Repair crews open a robot's valve box to set the air pressure or shut it off. Two equal openings need a removable closure each, 800 a year in all.

From the middle of an opening:
- Opening: 136 x 114 mm in a flat steel plate.
- Fixing: M6 threads in that plate at x ±76, y ±65.
- A 2 mm rubber gasket lies between and should be pressed to 1.6 mm all round.
- The next closure's middle is 186 mm away to one side. Other screw heads begin 77 mm above and below the middle.
- No load but the gasket and the odd knock.
- Dusty air, gloved hands, edges that must not cut.

This is a flat lid, so it is laser cut from sheet and needs no bending. A knock would not matter even to steel of 2 mm, but a lid that thin is too weak to press the gasket between screws 152 and 130 mm apart. Solid rubber takes about 1 MPa to give by a fifth, which is 18 N per mm of side. Even with half the lid's width to carry it (75 x 2³ / 12 = 50 mm⁴), the long side would bow 5 x 18 x 152⁴ / (384 x 210,000 x 50) = 12 mm. The gasket has only 0.4 mm of squeeze to follow with, so dust would get in.

So the lid is 4 mm steel. On solid rubber it would still bow 1.5 mm, so the gasket's designer is asked to make the 2 mm gasket of soft closed-cell sponge rubber that gives by a fifth at 0.035 MPa or less. That is 0.63 N per mm on 400 mm⁴, and the bow falls to 0.05 mm. A 2 mm lid would bow 0.4 mm on the same sponge, which is all the squeeze there is.

Sponge this soft can't stop the screws. Its 9,900 mm² take 350 N in all, or 87 N a screw, and an M6 screw tightened by hand pulls far harder. So a plain steel M6 washer, 12 mm across and 1.6 mm thick, sits round each screw between lid and plate. The lid then comes to rest at 1.6 mm. Gloved hands would soon lose loose washers, so the gasket's designer is also asked for 11 mm holes, which grip them, and a self-adhesive back that holds the gasket to the lid.

Lid and washer take up 5.6 mm of each screw. The screws are therefore M6 x 12, which leaves 6.4 mm for the thread, where M6 x 10 would leave 4.4 mm.

The lid is 172 x 150 mm, which overlaps the opening by 18 mm on every side. That puts the gasket's full width on metal and the screws outside the opening. It ends 75 mm above and below the middle, short of the neighbouring screw heads, and leaves 14 mm to the next lid.

The holes are 6.6 mm, 10 mm in from the edges. Corners are rounded to 12 mm. The blanks are tumbled to take the sharpness off the edges and then powder coated.

The model, in CadQuery, leaves out the gasket and washers:

```python
"""Hatch."""

import cadquery as cq

CLEARANCE = {4: 4.5, 6: 6.6, 8: 9, 10: 11, 12: 13.5, 16: 17.5, 24: 26}
HATCH_SIZE = (172, 150)
HATCH_T = 4  # at 2 it would bow off even a sponge gasket between its screws
HATCH_SCREWS = [(x, y) for x in (-76, 76) for y in (-65, 65)]

result = (
    cq.Workplane("XY")
    .box(*HATCH_SIZE, HATCH_T, centered=(True, True, False))
    .edges("|Z")
    .fillet(12)
    .cut(
        cq.Workplane("XY")
        .pushPoints(HATCH_SCREWS)
        .circle(CLEARANCE[6] / 2)
        .extrude(HATCH_T)
    )
)
```
